The nut travels 33 mm on a lead screw and swings a drone's landing leg through two links. Datum: the screw's axis; the nut's own axis crosses it squarely.

- Screw: M4 × 0.7, stainless, pulling 110 N.
- Links: 5 mm thick, with 10 mm bores, one on each side of the screw. They turn on the nut through 101 degrees.
- Nut and links lie in a fork 20 mm wide, which can close by 0.6 mm when its clamp is tightened.
- Two hard-anodised plates, 3 mm thick with inner faces 40 mm apart, guide the nut in slots 7.06 mm wide, parallel to the screw. They also keep it from turning.
- In a hard landing each link pushes with 620 N, nearly square to the screw.
- Dust, no regular greasing. 80 a year.

Three things rub on this nut: a stainless screw, two links and two guide slots. Phosphor bronze suits all of them, so it is one solid piece, turned at each end, with flats milled and the M4 thread tapped across.

The middle is a 12 mm barrel, which gives 12 mm of thread. It is 9.2 mm wide: with two 5 mm links that makes 19.2 in the 20 mm fork, so 0.2 mm of play is left even when the fork closes by 0.6.

The trunnions are 9.96 mm for the links. Between link and plate the landing bends them over 14.2 mm: 620 × 14.2 = 8,800 N mm, or 91 MPa. They reach 46 mm overall, through the full thickness of both plates. Flats 7 mm apart slide in the slots; on about 21 mm² each they see 29 MPa, where a round pin would have only a line.

CAD program (CadQuery, mm):

```python
"""Retract nut. Its trunnions carry the links; the flats on their ends slide in the side plates."""

import cadquery as cq

PLATE = 3  # all plates
LEAD_IN = 0.5
CLAMP_W = 40
LEG_GAP = CLAMP_W  # between the side plates
KNUCKLE_FORK = 20
LINK_T = 5
LINK_PLAY = 0.04
LINK_FLOAT = 0.8  # end play of links and nut in the knuckle's fork, which narrows as the leg is pinched
SCREW_D = 4
NUT_D = 12
TRUNNION_D = 10
NUT_FLATS = 7

LINK_Y = KNUCKLE_FORK / 2 - LINK_T - LINK_FLOAT / 4  # the links' inner faces
FLATS_Z = LEG_GAP / 2 - 0.05  # the shoulders of the nut's flats

r, barrel, end = (TRUNNION_D - LINK_PLAY) / 2, LINK_Y - LINK_FLOAT / 4, LEG_GAP / 2 + PLATE
half = [(NUT_D / 2, barrel), (r, barrel), (r, end - LEAD_IN), (r - LEAD_IN, end)]
profile = [*[(a, -z) for a, z in reversed(half)], *half]

body = (
    cq.Workplane("XZ")
    .polyline([(0, -end), *profile, (0, end)])
    .close()
    .revolve(360, (0, 0), (0, 1))
)
screw_hole = cq.Workplane("YZ").circle(SCREW_D / 2).extrude(NUT_D, both=True)
flats = (
    cq.Workplane("YZ")
    .rarray(NUT_D + NUT_FLATS / 2, end + FLATS_Z, 2, 2)
    .rect(NUT_D - NUT_FLATS / 2, end - FLATS_Z)
    .extrude(NUT_D, both=True)
)

result = body.cut(screw_hole).cut(flats)
```
